Customers' sea-water instruments, up to 5 kg, hang in a holder that goes up into a boat's bottom from outside and comes out the same way. Taking the hull's outer face as zero, the hull has a round hole of 112 mm and four M5 fixings on a 138 mm circle, and the loaded waterline is about 145 above. The standard probe has a 40 mm body, reaches 126 below its shoulder, and is held by an M16 x 1.5 stem 17 long with a nut 5 thick; it needs moving water, no trapped air and shelter from the ground, and there should be places for smaller sensors. Build 100 a year for six months' immersion.

Acetal doesn't corrode, takes up little water and turns cleanly, so one piece of bar makes flange and barrel together. The barrel is 110 mm outside with a 4 mm wall and passes the hull's hole with 1 mm all round.

The probe's shoulder rests under a top 6 mm thick. From there to the open face is 130 mm, so the probe's tip stays 4 mm inside. Top and nut use 11 of the stem's 17 mm.

Six more 16.5 mm holes on a 72 mm circle let air out at the top, which lies about 15 mm under water, and they seat further sensors of less than 30 mm. The flange is 160 across and 6 thick, with a bevelled rim and four 5.5 mm holes. Five kilograms put only 12 N on each screw.

The part in OpenSCAD (millimetres):

```openscad
// Payload carrier.

$fn = 192;

PAYLOAD_D = 110;
PAYLOAD_H = 130;
PAYLOAD_FLANGE = 160;
PAYLOAD_PCD = 138;
PAYLOAD_PORT_D = 16.5;
PAYLOAD_PORT_PCD = 72;
// Outlines as [diameter, z]
PAYLOAD_OUTSIDE = [
    [PAYLOAD_FLANGE - 6, -6],
    [PAYLOAD_FLANGE, 0],
    [PAYLOAD_D, 0],
    [PAYLOAD_D, PAYLOAD_H - 2],
    [PAYLOAD_D - 4, PAYLOAD_H]
];
PAYLOAD_INSIDE = [
    [PAYLOAD_D - 8, -6],
    [PAYLOAD_D - 8, PAYLOAD_H - 6],
    [PAYLOAD_PORT_D, PAYLOAD_H - 6],
    [PAYLOAD_PORT_D, PAYLOAD_H]
];
CLEAR = [[3, 3.4], [4, 4.5], [5, 5.5], [6, 6.6], [8, 9], [10, 11]];
eps = 0.01;

// Places evenly spaced on a pitch circle.
module ring(pcd, count, start = 0) {
    for (k = [0 : count - 1])
        rotate([0, 0, start + 360 * k / count])
            translate([pcd / 2, 0, 0])
                children();
}

// The sketch of a turned piece from its outlines.
module half_section(outside, inside) {
    back = [for (i = [len(inside) - 1 : -1 : 0]) inside[i]];
    polygon([for (p = concat(outside, back)) [p[0] / 2, p[1]]]);
}

difference() {
    rotate_extrude()
        half_section(PAYLOAD_OUTSIDE, PAYLOAD_INSIDE);

    ring(PAYLOAD_PCD, 4, 45)
        translate([0, 0, -6 - eps])
            cylinder(d = lookup(5, CLEAR), h = 6 + 2 * eps);

    // vents, and seats for further sensors
    ring(PAYLOAD_PORT_PCD, 6)
        translate([0, 0, PAYLOAD_H - 6 - eps])
            cylinder(d = PAYLOAD_PORT_D, h = 6 + 2 * eps);
}
```
